In a heated water bath, a wall must part the wet tank from the electrical bay on its right. y runs back from the housing's front inner face, z up from the base.

- The housing is 381 mm deep inside. The base's front and rear edges turn up 8.5 mm against its inner faces, and the wall must clear them. The wall's wet face stands 13.5 mm from the tank.
- Heater and sensor fittings on the tank must be reachable from the bay: heater nuts at y = 202.5 and 242.5 and a gland at 271.5, all at z = 61.5; sensors at y = 102.5 and 132.5, z = 61.5, and at y = 117.5, z = 117.5. So must the tank's earth stud at y = 222.5, z = 86.5, whose lug points up.
- A push rod's guide crosses at y = 167.5, z = 255.5 and ends 18 mm inside the bay. Its nut reaches down to z = 238. Drips from the guide must return to the tank side.
- The wall carries two relays around y = 325, with fixing holes 47.6 and 44 mm apart.
- The tank is lowered in from above after the wall is fixed.
- 1,000 a year.

Drips and access decide this wall. It is 1.5 mm mild steel, laser cut and folded, with flanges turned into the bay at the bottom, front and rear for welding to base and housing. It ends 212.5 mm above the base, so the rod guide passes over it as the tank comes down.

Two windows, 100 x 72 and 62 x 92 mm, open the heater and sensor fittings and the earth stud to a spanner from the bay. Their 8 mm corners avoid sharp notches.

Under the guide the top edge has a notch 40 mm wide. In it a 36 mm tongue leans into the bay and rises 12 mm over 30 mm. It reaches about 11 mm past the guide's end, so a drip lands on it and runs back to the tank side. The relays screw straight into pilot holes, 3.3 mm for the larger screws and 2.3 mm for the smaller.

The model, in build123d:

```python
"""Partition. Parts the dry bay from the tank; a chute under the rod guide leads any leak back to the tank's side.
Here the housing's front inner face is at y = 4.5 and the base's upper face at z = 17.5."""

from build123d import *

T = 1.5
D = 390
INSET = 3
BASE_Z = 16
PILOT = 2.3
PARTITION_X, RELAY_AT, SAFETY_AT = 86.5, (330, 165), (330, 105)
RELAY_HOLES = [(-23.8, 0), (23.8, 0)]
SAFETY_HOLES = [(-22, 0), (22, 0)]
GLAND_WINDOWS = [((242, 96), (100, 72)), ((121, 106), (62, 92))]  # in the partition: heater; sensors
TANK_Y = 172
CUT = Mode.SUBTRACT


def right(x, y=0, z=0):
    """A frame that faces right. Its y is up."""
    return Plane((x, y, z), (0, 1, 0), (1, 0, 0)).location


def folded(plane, points, length, t=T, r=None):
    """Sheet bent along the middle line through points, length / 2 to each side of plane."""
    with BuildPart() as sheet:
        with BuildSketch(plane):
            with BuildLine():
                FilletPolyline(*points, radius=(r or t) + t / 2)
            trace(line_width=t)
        extrude(amount=length / 2, both=True)
    return sheet.part


x, y, low, high, lip = PARTITION_X - T / 2, INSET + 1.5 * T, BASE_Z + 1.5 * T, 230, PARTITION_X + 12
chute_z, chute_w = 195, 36
with BuildPart() as partition:
    add(folded(Plane.XZ.offset(-D / 2), [(lip, low), (x, low), (x, high)], D - 2 * y - 6 * T))
    add(folded(Plane.XY.offset(high - 100), [(lip, y), (x, y), (x, D - y), (lip, D - y)], 200))
    with BuildSketch(right(PARTITION_X)):
        with Locations(RELAY_AT), Locations(*RELAY_HOLES):
            Circle(3.3 / 2)
        with Locations(SAFETY_AT), Locations(*SAFETY_HOLES):
            Circle(PILOT / 2)
        for at, size in GLAND_WINDOWS:
            with Locations(at):
                RectangleRounded(*size, 8)
        with Locations((TANK_Y, high)):
            RectangleRounded(chute_w + 4, 2 * (high - chute_z + 4), 0.9)
    extrude(amount=-T, mode=CUT)
    add(folded(Plane.XZ.offset(-TANK_Y), [(x, chute_z - 10), (x, chute_z), (x + 30, chute_z + 12)], chute_w))

result = partition.part
```
